Top half of the robot's power block; it locates everything inside and joins the tower. Origin: floor under the output shaft, +y toward the tower.

- Tower wall: y 22 to 33, with 11 mm finger gaps at x -16.5 and 5.5. Lifted, the 85 g block hangs from it.
- Output journal 4.1; its gear, radius 21.4, turns above z 12.4.
- The tower's front gear, radius 43.3, reaches down to z 11.7 between y 10 and 19.
- Gear pins, diameter 2, tops at (13.9,-27,13.2) and (4.4,-15.4,9.8).
- Motor: 20.1 wide, 15.1 over flats, 25 long from y -34.2, end bosses 6.1; axis x 5.4, z 8.75.
- AA cell 14.3x50.3: axis x -13.35, z 8.75, plus end y -75.35.
- Two 0.3 contact strips under the ceiling, holes 1.9.
- Switch 12x8x5.5, base z 10.9, and 5.5 button at (8.3,-70.5).
- Floor panel 1.2, 2.3 screws at (0,16.5), (16.5,-5.5), (-15.5,-12), (17,-71.5).
- Battery door in that panel: its neck, top z 2.4, passes under the partition at y -73 to -68; its M2 nut, top z 6.2, sits at (0,-70.5).

The kit's grid is 11 mm. Ten more fingers at the sides and tail match its plates, and all twelve take its 2.2 pegs. 50,000 yearly.

The output gear needs a low deck and the cell a high roof, so the shell has two levels. The deck is 11 high, and a housing, 44 x 55 and 22 high, starts at y = -22, just clear of the gear's 21.4 radius.

I mould it in ABS, open downward, with 1.2 walls. The pocket in each of the twelve fingers runs right up to the shell's wall, so that a single 1.2 wall is left behind it. A pocket with its own 1.2 there would make that wall 2.4, which would sink the face above and cool slowly. Nearly everything that locates a part inside is a rib or boss from the ceiling, which draws the same way. Forked ribs hold the motor's end bosses, and two more rest on its flat. A partition and rests frame the cell, and two ribs keep a reversed cell off the plus contact. Bosses take the pins and screws.

The contacts sit on pegs that are moulded straight, then staked.

Two front fingers enter the tower's wall. A bar across their ends, 1.4 thick and 14 high, stands behind that wall, so the hanging block can't fold down. A sprung detent on a finger holds it in place.

CAD program (build123d, mm):

```python
"""Upper shell."""

import functools
import math
from build123d import *

GRID = 11                    # plate thickness, finger width and hole pitch
DRAFT, ROUND_DRAFT = 0.6, 0.9
SKIN = 1.3                   # from the deck's face down to the end of the detent's slits
WALL = 1.2
RIB = 1.05                   # at a rib's tip
GRIP = 0.04                  # takes the play out of the fingers' fit
PEG_HOLE, PEG_BOSS = 2.2, 4
PEG_SEAT = 5.8               # depth of the ledge behind which a peg catches
COLUMNS = 6
LONG_ROWS = 11
DETENT_D, DETENT_H, DETENT_NOTCH = 2.4, 0.4, 2.5    # on the fingers' flanks
DETENT_AT = 2.2              # off the flank's middle both ways, so that it meets a notch flat and at a corner
DETENT_Z = GRID / 2 - DETENT_AT
TONGUE_W, TONGUE_SLIT, TONGUE_AT = 4, 1.3, 1.5      # the spring under a detent
HUB_PROUD = 1.4
BLOCK_MID_Y = -2.5 * GRID
BLOCK_X, BLOCK_HEAD_Y, HOUSING_Y, BLOCK_TAIL_Y = 2 * GRID, 2 * GRID, -2 * GRID, -7 * GRID
HOUSING_H, HOUSING_R = 2 * GRID, 3.3
DECK_IN, ROOF_IN = GRID - WALL, HOUSING_H - WALL
DRIVE_GEAR_Z = GRID + HUB_PROUD
HOOK_X, HOOK_H, HOOK_T = (-21, 13), 14, 1.4   # a bar across the two front fingers, behind the tower's wall
BUTTON_AT = (8.3, -70.5)
BUTTON_D = 5.5
LABEL_W, LABEL_L, LABEL_R, LABEL_T, LABEL_Y = 38, 41, 2, 0.2, -45
AXIS_Z = 8.75                # of the motor and the cell
CELL_X = -13.35
CELL_D = 14.3
CELL_PLUS_Y = -75.35
PARTITION_X, PARTITION_Z = -5.35, 2.6
LEAD_SLOTS, LEAD_SLOT_W, CELL_RESTS = (-64, -35.5), 4, (-57, -42)
MOTOR_X, MOTOR_Y = 5.4, -34.2
MOTOR_FLATS = 15.1
MOTOR_L = 25
MOTOR_BOSS = 6.1
MOTOR_RESTS = (MOTOR_Y - 6, MOTOR_Y - 17)
FINE, COARSE = 0.5, 1        # modules of the worm stage and the spur stages
WORM_PITCH_D = 5
WORM_WHEEL, PINION, SECOND_WHEEL, CLUTCH_WHEEL = 24, 10, 20, 22
FIRST_AT = (MOTOR_X + (WORM_PITCH_D + FINE * WORM_WHEEL) / 2, -27)
FIRST_SPAN, SECOND_SPAN = COARSE * (PINION + SECOND_WHEEL) / 2, COARSE * (PINION + CLUTCH_WHEEL) / 2
SECOND_TOP = 7.4
FIRST_TOP = 9.5
JOURNAL_D, RUNNING_PLAY = 4.1, 0.3
PIN_D, PIN_GRIP = 2, 0.03    # tight or not, the pins are captive between the shells
FIRST_PIN, SECOND_PIN = (1.2, 12), (1.8, 8)   # foot and length
SCREWS_AT = [(0, 16.5), (16.5, -5.5), (-15.5, -12), (17, -71.5)]
SCREW_BOSS_Z = 3.3
DOOR_SCREW_AT = (0, -70.5)
DOOR_EAR_H = 3
NUT_Z, NUT_H = DOOR_EAR_H + 1.6, 1.6
SWITCH_Z = 10.9
SWITCH_L = 12
SWITCH_W = 8
SWITCH_H = 5.5
STRIP_T = 0.3
STAKES, STAKE_D = (4, 8.5), 1.8               # from a contact's upright
PLUS_Y, MINUS_Y = CELL_PLUS_Y - STRIP_T, -23.35               # backs of the uprights


def polar(radius, degrees):
    return radius * math.cos(math.radians(degrees)), radius * math.sin(math.radians(degrees))


def lean(height, degrees=DRAFT):
    """What a drafted wall loses over its height."""
    return height * math.tan(math.radians(degrees))


FIRST_REACH = math.hypot(*FIRST_AT)
SECOND_BEARING = math.degrees(math.atan2(FIRST_AT[1], FIRST_AT[0]) - math.acos((FIRST_REACH**2 + SECOND_SPAN**2 - FIRST_SPAN**2) / (2 * FIRST_REACH * SECOND_SPAN)))
SECOND_AT = polar(SECOND_SPAN, SECOND_BEARING)


def drafted(width, depth, start, end, at=(0, 0), taper=DRAFT, radius=0):
    """A block from z = start to z = end that narrows as it goes."""
    with BuildPart(mode=Mode.PRIVATE) as block:
        with BuildSketch(Plane((*at, start), x_dir=(1, 0, 0), z_dir=(0, 0, end - start))):
            RectangleRounded(width, depth, radius) if radius else Rectangle(width, depth)
        extrude(amount=abs(end - start), taper=taper)
    return block.part


def boss(diameter, start, end, at=(0, 0), taper=DRAFT):
    """A round post from z = start to z = end that narrows as it goes."""
    height, plane = abs(end - start), Plane((*at, start), x_dir=(1, 0, 0), z_dir=(0, 0, end - start))
    if not taper:
        return Solid.make_cylinder(diameter / 2, height, plane)
    return Solid.make_cone(diameter / 2, diameter / 2 - lean(height, taper), height, plane)


def rib(length, thickness, root, tip, at=(0, 0)):
    """A rib that measures length by thickness at its tip, and thickens toward its root."""
    grown = 2 * lean(abs(tip - root))
    return drafted(length + grown, thickness + grown, root, tip, at)


def peg_hole(face):
    """In the face at z = face; it narrows to its size at the ledge."""
    return boss(PEG_HOLE + 2 * lean(PEG_SEAT), face, face - PEG_SEAT)


def peg_boss(under, face):
    """Behind a hole in the face at z = face; its end is the ledge for a peg's barb."""
    return boss(PEG_BOSS + 2 * lean(under - face + PEG_SEAT), under, face - PEG_SEAT)


def finger_cells(rows, corners=True):
    """Column and row, from the top left, of each finger."""
    cells = [(1, 0), (3, 0), (2, rows - 1), (4, rows - 1)]
    for top in range(0, rows - 1, 5):
        cells += [(0, top + 2), (0, top + 4), (5, top + 1), (5, top + 3)] + [(0, top + 5)] * corners
    return cells


def cell_centres(cells, rows):
    return [((column - (COLUMNS - 1) / 2) * GRID, ((rows - 1) / 2 - row) * GRID) for column, row in cells]


def tray(centres, inset, height):
    """The cells as one drafted block, its outline set in by inset."""
    with BuildPart(mode=Mode.PRIVATE) as block:
        for z in (0, height):
            with BuildSketch(Plane.XY.offset(z)):
                with Locations(*centres):
                    Rectangle(GRID, GRID)
                offset(amount=-inset - lean(z), kind=Kind.INTERSECTION)
        loft(ruled=True)
    return block.part


def plate_edges(rows):
    """The middle of each six-cell stretch of the outline, with +y pointing out of the plate."""
    stretches = [((rows - COLUMNS) / 2 - top) * GRID for top in range(0, rows - 1, 5)]
    ends = [Rot(0, 0, turn) * Pos(0, (rows - 1) * GRID / 2) for turn in (0, 180)]
    return ends + [Rot(0, 0, turn) * Pos(along, (COLUMNS - 1) * GRID / 2) for turn in (90, 270) for along in stretches]


def detent(side):
    """A bump on the flank of a stretch's first finger, toward its root (side -1) or its end; it snaps into a notch of the neighbour."""
    return Solid.make_cone(DETENT_D / 2 + 0.15, DETENT_D / 2 - 0.5, DETENT_H + 0.15, Plane((GRID - 0.15, side * DETENT_AT, DETENT_Z), z_dir=(1, 0, 0)))


def detent_slits(side):
    """They free the tongue that carries the bump, and end round."""
    with BuildPart(mode=Mode.PRIVATE) as slit:
        add(drafted(2 * WALL + 0.6, TONGUE_SLIT, 0, GRID - SKIN))
        fillet(slit.edges().group_by(Axis.Z)[-1].filter_by(Axis.X), 0.5)
    return [Pos(GRID, side * TONGUE_AT + flank * (TONGUE_W + TONGUE_SLIT) / 2) * slit.part for flank in (-1, 1)]


def detent_notch(side, height):
    """In the flank of the second finger, open to the back."""
    with BuildPart(mode=Mode.PRIVATE) as notch:
        with BuildSketch(Plane.YZ.offset(-GRID + 0.5)):
            with Locations((side * DETENT_AT, 0)):
                SlotCenterToCenter(2 * height, DETENT_NOTCH, rotation=90)
        extrude(amount=-WALL - 0.8)
    return notch.part


BLOCK_FINGERS = [(x, y + BLOCK_MID_Y) for x, y in cell_centres(finger_cells(LONG_ROWS, corners=False), LONG_ROWS)]
BLOCK_CORE = [(x, y + BLOCK_MID_Y) for x, y in cell_centres([(c, r) for c in range(1, COLUMNS - 1) for r in range(1, LONG_ROWS - 1)], LONG_ROWS)]
BLOCK_EDGE = Pos(0, BLOCK_MID_Y) * plate_edges(LONG_ROWS)[0]
STAKES_AT = [(CELL_X, PLUS_Y + s) for s in STAKES] + [(CELL_X, MINUS_Y - s) for s in STAKES]
STAKE_HEAD_D, STAKE_HEAD_H = 3.2, 0.7


def housing(inset, start):
    """The raised housing from z = start, set in by inset."""
    loss = 2 * (inset + lean(start)) - GRIP
    return drafted(2 * BLOCK_X - loss, HOUSING_Y - BLOCK_TAIL_Y - loss, start, HOUSING_H - inset, (0, (HOUSING_Y + BLOCK_TAIL_Y) / 2), radius=HOUSING_R - inset)


def cell_bay():
    """A partition with slots for the leads, an end wall, two rests, and two ribs that keep a reversed cell off the plus contact."""
    ends = [BLOCK_TAIL_Y + 0.9, *[y + side * LEAD_SLOT_W / 2 for y in LEAD_SLOTS for side in (-1, 1)], HOUSING_Y - 0.9]
    tips = (PARTITION_Z, WALL + 0.05, WALL + 0.05)   # it clears the door's neck, and props the lower shell
    partition = [rib(RIB, end - start, ROOF_IN, tip, (PARTITION_X, (start + end) / 2)) for start, end, tip in zip(ends[::2], ends[1::2], tips)]
    end_wall = rib(BLOCK_X + PARTITION_X - 1.2, RIB, DECK_IN + 0.3, PARTITION_Z + 1.4, ((PARTITION_X - BLOCK_X + 0.9) / 2, HOUSING_Y - 0.65))
    guards = [rib(RIB, 1.6, ROOF_IN, PARTITION_Z + 2, (CELL_X + side * 3.7, CELL_PLUS_Y - 0.15)) for side in (-1, 1)]
    rests = [rib(8, RIB, ROOF_IN, AXIS_Z + CELL_D / 2 + 0.2, (CELL_X, y)) for y in CELL_RESTS]
    return partition + [end_wall] + guards + rests


def motor_cradle():
    """A forked rib at each of the motor's bearing bosses, and two ribs on the can's flat."""
    ribs = [rib(10, RIB, ROOF_IN, AXIS_Z + MOTOR_FLATS / 2, (MOTOR_X, y)) for y in MOTOR_RESTS]
    for y in (MOTOR_Y + 0.7, MOTOR_Y - MOTOR_L - 0.7):
        with BuildPart(mode=Mode.PRIVATE) as fork:
            add(rib(9, RIB, ROOF_IN, AXIS_Z - 2, (MOTOR_X, y)))
            with BuildSketch(Plane.XZ.offset(-y)):
                with Locations((MOTOR_X, AXIS_Z - 3)):
                    SlotCenterToCenter(6, MOTOR_BOSS + 0.1, rotation=90)
            extrude(amount=2, both=True, mode=Mode.SUBTRACT)
        ribs.append(fork.part)
    return ribs


def switch_pocket():
    """A rib at each side of the switch, and a ledge for its top at each end."""
    ends = [rib(1.4, 3, ROOF_IN, SWITCH_Z + 1.5, (side * (SWITCH_L / 2 + 0.9), 0)) for side in (-1, 1)]
    sides = [rib(3, WALL, ROOF_IN, SWITCH_Z + 1.5, (0, side * (SWITCH_W / 2 + 0.8))) for side in (-1, 1)]
    ledges = [rib(2.4, 2, ROOF_IN, SWITCH_Z + SWITCH_H + 0.1, (side * (SWITCH_L / 2 - 0.7), 0)) for side in (-1, 1)]
    return [Pos(*BUTTON_AT) * one for one in ends + sides + ledges]


def stops():
    """A rib that keeps the door's nut in its pocket, and two that prop the lower shell's front corners."""
    keeper = rib(4, RIB, ROOF_IN, NUT_Z + NUT_H + 0.4, (DOOR_SCREW_AT[0] - 3.3, DOOR_SCREW_AT[1]))
    return [keeper] + [rib(2, RIB, DECK_IN, WALL + 0.05, (side * (BLOCK_X - 1.8), SCREWS_AT[0][1])) for side in (-1, 1)]


def block_cuts():
    """The block meets the wall in an inside corner, so its tongue and its notch lie toward the fingers' ends."""
    return [*detent_slits(1), detent_notch(1, GRID - DETENT_Z)]


def hook_bar():
    """It closes the two front fingers, and rises behind the tower's wall: lifted, the block can't fold down."""
    return drafted(HOOK_X[1] - HOOK_X[0], HOOK_T, 0, HOOK_H, (sum(HOOK_X) / 2, BLOCK_HEAD_Y + GRID + HOOK_T / 2))


def finger_ends(width, height, beyond=0):
    """The last stretch of each front finger, drawn on by beyond."""
    return [drafted(width, 2 * WALL, 0, height, (x, y + GRID / 2 + beyond - WALL)) for x, y in BLOCK_FINGERS if y > BLOCK_HEAD_Y]


def finger_roots():
    """They run each finger's pocket on to the shell's wall, so that one wall stands behind it, not two."""
    width, depth = GRID - 2 * WALL, 2 * WALL
    sides = [drafted(depth, width, 0, DECK_IN, (math.copysign(BLOCK_X + WALL, x), y)) for x, y in BLOCK_FINGERS if abs(x) > BLOCK_X]
    ends = [drafted(width, depth, 0, DECK_IN, (x, BLOCK_HEAD_Y + WALL if y > BLOCK_HEAD_Y else BLOCK_TAIL_Y - WALL)) for x, y in BLOCK_FINGERS if abs(x) < BLOCK_X]
    return sides + ends


def upper_shell(staked):
    """The pegs of the contacts are straight until they are staked."""
    under_foot = ROOF_IN - STRIP_T
    screw_tops = [(at, ROOF_IN if at[1] < HOUSING_Y else DECK_IN) for at in SCREWS_AT]
    with BuildPart(mode=Mode.PRIVATE) as room:
        add(drafted(2 * (BLOCK_X - WALL) + GRIP, BLOCK_HEAD_Y - BLOCK_TAIL_Y - 2 * WALL + GRIP, 0, DECK_IN, (0, BLOCK_MID_Y)))
        add(housing(WALL, DECK_IN))
    with BuildPart(mode=Mode.PRIVATE) as pocket:
        add(drafted(GRID - 2 * WALL, GRID - 2 * WALL, 0, DECK_IN))
        add(peg_boss(DECK_IN, GRID), mode=Mode.SUBTRACT)
        add(peg_hole(GRID))
    with BuildPart() as part:
        add([tray(BLOCK_CORE + BLOCK_FINGERS, -GRIP / 2, GRID), housing(0, GRID), boss(8, GRID, DRIVE_GEAR_Z - 0.3, taper=0)])
        fillet(part.edges().group_by(Axis.Z)[-1], 0.8)
        add([hook_bar(), *finger_ends(GRID + GRIP, GRID, HOOK_T / 2)])
        add([room.part, *finger_ends(GRID - 2 * WALL, DECK_IN), *finger_roots()], mode=Mode.SUBTRACT)
        with BuildSketch(Plane.XY.offset(HOUSING_H)):  # the label's recess
            with Locations((0, LABEL_Y)):
                RectangleRounded(LABEL_W + 0.6, LABEL_L + 0.6, LABEL_R + 0.3)
        extrude(amount=-LABEL_T, mode=Mode.SUBTRACT)
        with Locations(*BLOCK_FINGERS):
            add(pocket.part, mode=Mode.SUBTRACT)
        add(BLOCK_EDGE * detent(1))
        add([BLOCK_EDGE * cut for cut in block_cuts()], mode=Mode.SUBTRACT)
        with Locations((*BUTTON_AT, HOUSING_H)):
            Hole(BUTTON_D / 2 + 0.3, WALL)
        with Locations((0, 0, DRIVE_GEAR_Z)):
            Hole((JOURNAL_D + RUNNING_PLAY) / 2, 3)
        bosses = [boss(4.2, ROOF_IN, FIRST_TOP + 0.2, FIRST_AT), boss(4.2, DECK_IN, SECOND_TOP + 0.2, SECOND_AT, taper=0)]
        bosses += [boss(4.6 + 2 * lean(top - SCREW_BOSS_Z), top, SCREW_BOSS_Z, at) for at, top in screw_tops]
        bosses += [rib(2.2, RIB, ROOF_IN, SCREW_BOSS_Z + 1, (SCREWS_AT[-1][0] + 3, SCREWS_AT[-1][1]))]  # ties the tall boss to the wall
        pegs = [boss(STAKE_D, ROOF_IN, under_foot - (0 if staked else STAKE_HEAD_H * (STAKE_HEAD_D / STAKE_D) ** 2), at, taper=0) for at in STAKES_AT]
        heads = [boss(STAKE_HEAD_D, under_foot, under_foot - STAKE_HEAD_H, at, taper=0) for at in STAKES_AT if staked]
        add(cell_bay() + motor_cradle() + switch_pocket() + stops() + bosses + pegs + heads)
        pin_holes = [boss(PIN_D - PIN_GRIP, SECOND_TOP, sum(pin), at, taper=0) for at, pin in ((FIRST_AT, FIRST_PIN), (SECOND_AT, SECOND_PIN))]
        pilot_holes = [boss(1.8, SCREW_BOSS_Z, DECK_IN, at, taper=0) for at in SCREWS_AT]
        core_outs = [boss(1.6, start, ROOF_IN, at, taper=ROUND_DRAFT) for start, at in ((sum(FIRST_PIN), FIRST_AT), (DECK_IN, SCREWS_AT[-1]))]
        lead_ins = [boss(2.4, SCREW_BOSS_Z, SCREW_BOSS_Z + 0.6, at, taper=30) for at in SCREWS_AT]
        add(pin_holes + pilot_holes + core_outs + lead_ins, mode=Mode.SUBTRACT)
    return part.part


@functools.cache
def make_upper_shell():
    return upper_shell(staked=True)


result = make_upper_shell()
```
